Once a data jack is wired, a cover keeps the eight wires and the cable in place; fitters push it on and pull it off by hand, and it must fit one way only. Take the middle of the wiring block's tower tips as datum, with z into the block and y toward the cable's exit. The wire slots lie at y ±1.905 and ±5.715, 1.3 mm wide and 4.5 deep, and are free for a cover between x 3.5 and 4.15 on each side. Wires are up to 1.1 mm thick. A 6.5 mm cable rests on a floor at z 7.1, between towers 7 mm apart. The block's sides are at x ±7, with pockets 0.5 deep and 3.4 long at y 0 from z 5.6, and its ledges at z 4.5 are cut away outside x ±6.27 from y -8 to -6.6 only. Housing walls begin at z 7.1 beside the block; in front of y -8.1 the housing stands in the way from z -1.7 on. The jack may be 18.5 mm wide. V-0 material, 2,000,000 a year.

Nothing loads this piece for long, so ABS V0 is enough, in a plain two-plate mould.

The lid is 1.5 mm thick and 16.7 mm wide. Its edges stand about 0.25 mm past the skirts, as a grip. Each skirt is 1.15 mm thick and carries a hook that reaches 0.4 mm inward to catch in the block's pocket. The hooks slope both ways, so the cap pushes on and pulls off. A hole in the lid under each hook lets the mould form it without a slide.

Eight ribs, 3.4 mm tall, stand in the 4.5 mm slots and leave 1.1 mm for the wire, so the thickest cannot lift. A saddle at the rear, hollowed to the cable's 6.5 mm, holds the jacket down on the floor.

Two posts at the front corners enter the cut-away ledges. Turned round, they land on solid ledge at z 4.5 and the cap stays 2.3 mm up. The lid has a notch 6.7 mm wide at its front.

The part in FreeCAD (millimetres):

```python
"""Cap. It has the block's origin; its lid lies on the towers' tips, and stands out past the skirts as a grip."""

import FreeCAD as App
import Part
from FreeCAD import Vector
import math

DRAFT = 0.5
FIT, PLAY, ROOM = 0.03, 0.1, 0.2  # a side, at faces that seat, that guide and that only pass
EDGE_R = 0.2
BODY_W = 16.7
BODY_R = 0.75
IDC_PITCH = 3.81
BLOCK_Y = 20.5
IDC_Y = [(k - 1.5) * IDC_PITCH for k in range(4)]
BEAD_Z = 5.6
FLOOR_Z = 7.1
CAP_L, CAP_H, LID_T, SKIRT_X, SKIRT_T = 15.8, 6.8, 1.5, 7, 1.15
HOOK_W, HOOK_IN, HOOK_LAND, HOOK_HOLE = 3, 0.4, 0.1, 1.2
RIB_X, RIB_W, RIB_T, RIB_H = 3.5, 1.1, 1.1, 3.4
INDEX_X, INDEX_L, INDEX_GAP = 6.3, 1.1, 1  # posts at the front corners, which let it on one way only
CABLE_D, SADDLE_W, SADDLE_T, SADDLE_H, SADDLE_Y = 6.5, 6.5, 1.1, 2.2, 6.7
LID_NOTCH_W, LID_NOTCH_Y = 6.7, 17.9


def lean(length):
    """What the draft takes off one side over that length."""
    return length * math.tan(math.radians(DRAFT))


def drafted_block(width, length, height, base):
    """A block centred on its base, which narrows upward, or downward if the height is negative."""
    x, y, h = width / 2, length / 2, abs(height)
    d = lean(h)
    block = Part.makeWedge(-x, 0, -y, -y + d, -x + d, x, h, y, y - d, x - d)
    # A wedge narrows along its Y axis
    turn = App.Rotation(Vector(1, 0, 0), 90 if height > 0 else -90)
    block.Placement = App.Placement(base, turn)
    return block


def hook_holes():
    """The holes in the lid, and the ways from there up to the hooks."""
    x = SKIRT_X + lean(LID_T + CAP_H) + FIT - HOOK_HOLE / 2
    return [
        drafted_block(HOOK_HOLE, HOOK_W + 2 * ROOM, LID_T + BEAD_Z + HOOK_IN, Vector(side * x, 0, -LID_T))
        for side in (-1, 1)
    ]


cap = drafted_block(BODY_W, CAP_L, -LID_T, Vector(0, 0, 0))
grip_edges = [
    e for e in cap.Edges
    if e.BoundBox.ZMax < -LID_T / 2 and e.BoundBox.XLength < BODY_R
]
cap = cap.makeFillet(BODY_R, grip_edges)

# Skirts and index posts
outer, end = SKIRT_X + SKIRT_T - lean(CAP_H), CAP_L / 2
skirt_l = CAP_L - INDEX_L - INDEX_GAP
skirt_x, post_x = outer - SKIRT_T / 2, (outer + INDEX_X) / 2
skirts = [
    drafted_block(SKIRT_T, skirt_l, CAP_H, Vector(side * skirt_x, end - skirt_l / 2, 0))
    for side in (-1, 1)
]
posts = [
    drafted_block(outer - INDEX_X, INDEX_L, CAP_H, Vector(side * post_x, -end + INDEX_L / 2, 0))
    for side in (-1, 1)
]
cap = cap.fuse(skirts + posts).cut(hook_holes())

# Hooks, sloped both ways so that the cap pushes on and pulls off
root, crest, crest_z = SKIRT_X + PLAY, SKIRT_X - HOOK_IN, BEAD_Z + HOOK_IN
profile = [
    Vector(x, -HOOK_W / 2, z)
    for x, z in [
        (root, BEAD_Z - HOOK_LAND - PLAY / 2),
        (root, CAP_H),
        (SKIRT_X, CAP_H),
        (crest, crest_z),
        (crest, crest_z - HOOK_LAND),
    ]
]
hook = Part.Face(Part.makePolygon(profile + profile[:1])).extrude(Vector(0, HOOK_W, 0))
cap = cap.fuse([hook, hook.mirror(Vector(0, 0, 0), Vector(1, 0, 0))])

# Ribs that stand in the free part of the wire slots, toward the cable, and keep the wires from lifting
ribs = [
    drafted_block(RIB_W, RIB_T, RIB_H, Vector(side * RIB_X, y, 0))
    for side in (-1, 1) for y in IDC_Y
]
cap = cap.fuse(ribs)

# Saddle for the cable's jacket
cable = Part.makeCylinder(
    CABLE_D / 2, SADDLE_T, Vector(0, SADDLE_Y, FLOOR_Z - CABLE_D / 2), Vector(0, 1, 0)
)
saddle = Part.makeBox(
    SADDLE_W, SADDLE_T, SADDLE_H, Vector(-SADDLE_W / 2, SADDLE_Y, 0)
).cut(cable)
cap = cap.fuse(saddle)

lid_notch = Part.makeBox(
    LID_NOTCH_W, CAP_L, LID_T, Vector(-LID_NOTCH_W / 2, LID_NOTCH_Y - BLOCK_Y - CAP_L, -LID_T)
)
lid_notch = lid_notch.makeFillet(
    EDGE_R, [e for e in lid_notch.Edges if e.BoundBox.ZLength > LID_T / 2]
)
cap = cap.cut(lid_notch)

result = cap.removeSplitter()
Part.show(result)
```
